- A user opens a hatch in a 220 V machine to clear jams. This part keeps hands off the live corner behind it.
- Datum: the corner where three steel sheets meet. u runs forward from the rear sheet, v up from the bottom sheet, w towards the user from the upright web.
- Mains inlet: on the rear sheet, v 11 to 58, w 13 to 40, tabs reach u = 30.5.
- Earth stud: on the web at u = 55.5, v = 48.5.
- The mains wires leave through a grommet in the web, at u = 31.5, v = 11.5.
- A hexagon pillar, 5.5 mm across flats, stands on the web at u = 49.5, v = 18.5 and runs past w = 54.
- A circuit board lies above: lower edge v = 64.5, u 15.5 to 95.5.
- The sheets end at w = 54.5, the bottom one also at u = 43.5; beyond it lies a plastic floor, 1.5 mm lower. The web can take nuts.
- Removable only with a tool; flame-retardant.
- 2,000 a year.

Three sides of the corner are closed already, so the cover needs only the other three: front, top and face. It is a box 53 mm deep, open to the web, the rear and the bottom, and it stops 0.2 to 0.7 mm short of the rear and bottom sheets and about 2 mm above the plastic floor. No finger gets in there.

Flame-retardant ABS insulates, and moulding makes the box in one piece with 2 mm walls and 0.7 degrees of draft. Its top is at v = 62.5, between inlet and board. Its front wall lies at u = 65.5, beyond the earth stud, so the ring terminal stays inside too.

Two lugs lie flat on the web outside the box, one low at the front and one high at the rear, past the board's end. M3 screws there mean a screwdriver is needed. The pillar passes through a 7 mm hole in the face, which leaves about 0.3 mm round its corners.

CAD program (build123d, mm):

```python
"""Mains cover. Keeps the inlet's tabs, the mains wires and the earth stud from a hand in the hatch.

X runs to the rear, Y up and Z towards the user: u = 139.48 - X, v = Y - 73.52, w = Z.
"""

import math
from build123d import *

SHEET = 1.52  # thickness of the steel sheets
CLEAR = {2.2: 2.5, 2.9: 3.2, 3: 3.4, 3.5: 3.9, 4: 4.5, 4.2: 4.6, 5: 5.5}  # clearance holes by screw
CHASSIS_Z = 48
CHASSIS_H = 24
CASE_X1 = 141
CASE_Z0 = CHASSIS_Z + CHASSIS_H
BAND_W = 56
FRAME_Y = BAND_W / 2 - SHEET  # from the middle of the case to the web's face
STANDOFFS = [(-215, 135), (-215, 191), (90, 92), (105, 246)]
MAINS_X, MAINS_TOP, MAINS_WALL, MAINS_SCREWS = 74, 136, 2, [(67.5, 80), (132, 142.5)]  # the screwed cover over the mains corner


def outline(corners, inset=0):
    """A polygon through (x, y, corner radius), drawn in by inset."""
    with BuildSketch() as shape:
        Polygon(*[c[:2] for c in corners], align=None)
        for x, y, radius in corners:
            if radius:
                fillet(shape.vertices().sort_by_distance((x, y, 0))[0], radius)
        if inset:
            offset(amount=-inset)
    return shape.sketch


def oblong(x0, x1, y0, y1, radius=0, inset=0):
    radius = radius and max(radius - inset, 0.5)
    return outline([(x0 + inset, y0 + inset, radius), (x1 - inset, y0 + inset, radius), (x1 - inset, y1 - inset, radius), (x0 + inset, y1 - inset, radius)])


def prism(shape, z0, z1, draft=1.0, edge=0):
    """The shape stands on z0 and narrows by the draft towards z1, where its edge is rounded."""
    with BuildPart() as raised:
        extrude(shape, amount=abs(z1 - z0), taper=draft)
        if edge:
            fillet(raised.edges().group_by(Axis.Z)[-1], edge)
        if z1 < z0:
            mirror(about=Plane.XY, mode=Mode.REPLACE)
    return raised.part.translate((0, 0, z0))


def boss(d, z0, z1, draft=0.5):
    """A round of diameter d at z0 that narrows by the draft towards z1."""
    seat, high = Plane((0, 0, z0), x_dir=(1, 0, 0), z_dir=(0, 0, z1 - z0)), abs(z1 - z0)
    return Solid.make_cone(d / 2, d / 2 - high * math.tan(math.radians(draft)), high, seat) if draft else Solid.make_cylinder(d / 2, high, seat)


def rod(d, z0, z1):
    return boss(d, z0, z1, 0)


MAINS_DEEP, MAINS_LUG = 2 * FRAME_Y, 2.5


def mains_cover_body(inset=0):
    """Stands on the web. The rear sheet closes its rear side, the bottom sheet and the plastic floor its lower one."""
    x1, z0 = CASE_X1 - SHEET - 0.2, CASE_Z0 + SHEET + 0.2
    with BuildPart() as body:
        add(prism(oblong(MAINS_X, x1 + 20, z0 - 20, MAINS_TOP, 5, inset), 0, MAINS_DEEP - inset, 0.7, 3 - inset))
        if not inset:
            for (x, z), (dx, dz) in zip(MAINS_SCREWS, ((4, 0), (0, -4))):
                add(prism(oblong(x - 4.5, x + 4.5 + dx, z - 4.5 + dz, z + 4.5, 3), 0, MAINS_LUG))
            add(prism(oblong(MAINS_X - 20, x1, z0, MAINS_TOP + 20, 2), 0, MAINS_DEEP, 0.5), mode=Mode.INTERSECT)
    return body.part


with BuildPart() as cover:
    add(mains_cover_body())
    add(mains_cover_body(MAINS_WALL), mode=Mode.SUBTRACT)
    with Locations(*MAINS_SCREWS):
        add(rod(CLEAR[3], 0, MAINS_LUG), mode=Mode.SUBTRACT)
    with Locations(STANDOFFS[2]):
        add(rod(7, MAINS_DEEP - MAINS_WALL, MAINS_DEEP), mode=Mode.SUBTRACT)

result = cover.part
```
